Between a toy's leg and its suction cup sits this stiff dish. Heights count from the glass, on the foot's axis. The cup is 25.5 mm across, its rim 0.9 mm thick, and its 7.4 mm neck must be held between 4.5 and 5.6 mm. The leg ends in a round cap, 10.9 mm across at 17.6 mm, which tapers by 0.6° a side down to 5.9 mm and has two barbs, 2.4 mm wide, reaching a radius of 5.75 mm with their tops at 6.8 mm. The cap must slide up by 0.8 mm to vent the cup, with air reaching the inside, and then lift the dish. Expect a 12 N press, a 1.2 N pull and 8.5 N mm of tilt, which must not reach the soft neck. The leg passes above 16.6 mm near the axis and, near the glass, outside a 17 mm radius. 400,000 a year.

Tilt decides the shape. A hub bored 11.05 mm guides the cap over some 9 mm of height with about 0.2 mm of play. From there the load runs out through the dish to a ring at about 12 to 13 mm radius, whose underside is a little over 2 mm up. The ring meets the cup's rim once the dish has sunk about 1.2 mm, so a hard press lands on the rim and not on the neck.

ABS suits both the stiff dish and the click. The floor is 1.1 mm thick, with a 7.4 mm hole for the neck. Two pockets in the hub end at 7.6 mm, which gives the barbs exactly 0.8 mm before they lift the dish. Blades of the mould's core form these pockets through the floor, so no slides are needed. Two shallow grooves down the bore let air in. Eight low ribs, about 0.2 mm proud, run under the dish from hub to ring.

The part in CadQuery (millimetres):

```python
"""Foot dish."""

from math import radians, sqrt, tan
import cadquery as cq

DRAFT, SHUT_OFF = 0.6, 3.5  # lean of walls, and of faces where steel meets steel
LEAD_IN = 0.3
DISH_D, HUB_D, HUB_BORE, HUB_TOP, DISH_HOLE, DISH_FLOOR = 28.8, 13.4, 11.05, 15, 7.4, (4.5, 5.6)
PRESS_RING = [(11.9, 2.8), (12.2, 2.35), (13.3, 2.1)]  # it meets the cup's rim after 1.2 mm and 0.66 N
VALVE_LIFT = 0.8
CLICK_W = 2.4
CLICK_Z = 6.8
CLICK_R = 5.75
STOP_Z = CLICK_Z + VALVE_LIFT  # the pockets' ceiling


def level(z):
    return cq.Workplane("XY", origin=(0, 0, z))


def turned(points):
    """A body of revolution from its outline (r, z), about the Z axis."""
    return cq.Workplane("XZ").polyline(points).close().revolve(360, (0, 0, 0), (0, 1, 0))


def around(body, angle):
    """The body turned about the Z axis."""
    return body.rotate((0, 0, 0), (0, 0, 1), angle)


def stop_keyways():
    """The hub's pockets for the cap's barbs, cored through the floor."""
    half = CLICK_W / 2 + 0.15
    wider, deeper = ((STOP_Z - DISH_FLOOR[0]) * tan(radians(angle)) for angle in (SHUT_OFF, DRAFT))
    return (
        level(DISH_FLOOR[0])
        .moveTo(0, CLICK_R - 0.4 + (deeper - wider) / 2)
        .rect(2 * (half + wider), 1 + wider + deeper)
        .workplane(offset=STOP_Z - DISH_FLOOR[0])
        .moveTo(0, CLICK_R - 0.4)
        .rect(2 * half, 1)
        .loft(ruled=True)
        .mirror("XZ", union=True)
    )


rim, hub, bore, lean = DISH_D / 2, HUB_D / 2, HUB_BORE / 2, tan(radians(DRAFT))
low, high = DISH_FLOOR
underside = [(DISH_HOLE / 2, low), (hub - 0.6, low), *PRESS_RING]
edge = [(rim - 1.1, 1.9), (rim - 0.2, 1.9), (rim, 2.2), (rim, 2.8), (rim - 0.7, 3.5)]
outside = [(hub + 0.5, high - 0.1), (hub + 0.1, high + 0.3), (hub, HUB_TOP - 0.2), (hub - 0.2, HUB_TOP)]
inside = [(bore + LEAD_IN, HUB_TOP), (bore, HUB_TOP - LEAD_IN), (bore - (HUB_TOP - high) * lean, high), (DISH_HOLE / 2, high)]
dish = turned(underside + edge + outside + inside)

grooves = level(HUB_TOP).rect(2 * (bore + 0.25), 1.6).extrude(high - HUB_TOP, taper=DRAFT)
dish = dish.cut(grooves)  # two air grooves
dish = dish.cut(stop_keyways())

rib = (
    cq.Workplane("XZ")
    .polyline([(hub - 0.4, low + 0.2), (hub + 0.4, low - 0.5), (rim - 2, 2.5), (rim - 2, 3.1)])
    .close()
    .extrude(0.5, both=True)
)
for i in range(8):
    dish = dish.union(around(rib, 22.5 + 45 * i))

# four raised panels that end in tabs on the rim
panel = (
    level(2.2)
    .polyline([(9, -1.1), (rim + 0.3, -2.6), (rim + 0.3, 2.6), (9, 1.1)])
    .close()
    .extrude(4)
    .intersect(turned([(8, 4.6), (rim - 0.9, 2.7), (rim - 0.6, 2.2), (rim + 0.2, 2.2), (rim + 0.2, 2.9), (rim - 0.6, 3.7), (8, 5.5)]))
)
for i in range(4):
    dish = dish.union(around(panel, 90 * i))

# shallow shields on the hub
skin = turned([(hub - 0.05, high + 1.2), (hub + 1, high + 1.2), (hub + 1, HUB_TOP), (hub - 0.15, HUB_TOP)])
shield = (
    cq.Workplane("YZ", origin=(4, 0, 0))
    .polyline([(1.4, high + 1.3), (3, HUB_TOP + 0.1), (-3, HUB_TOP + 0.1), (-1.4, high + 1.3)])
    .close()
    .extrude(4)
    .intersect(skin)
)
for angle in (90, 270):
    dish = dish.cut(around(shield, angle))

# a nub at each upper corner of the shields
nubs = (
    level(HUB_TOP - 0.2)
    .rarray(6, 2 * sqrt((hub - 0.55) ** 2 - 3**2), 2, 2)
    .circle(0.3)
    .extrude(0.5)
)
dish = dish.union(nubs)

result = dish
```
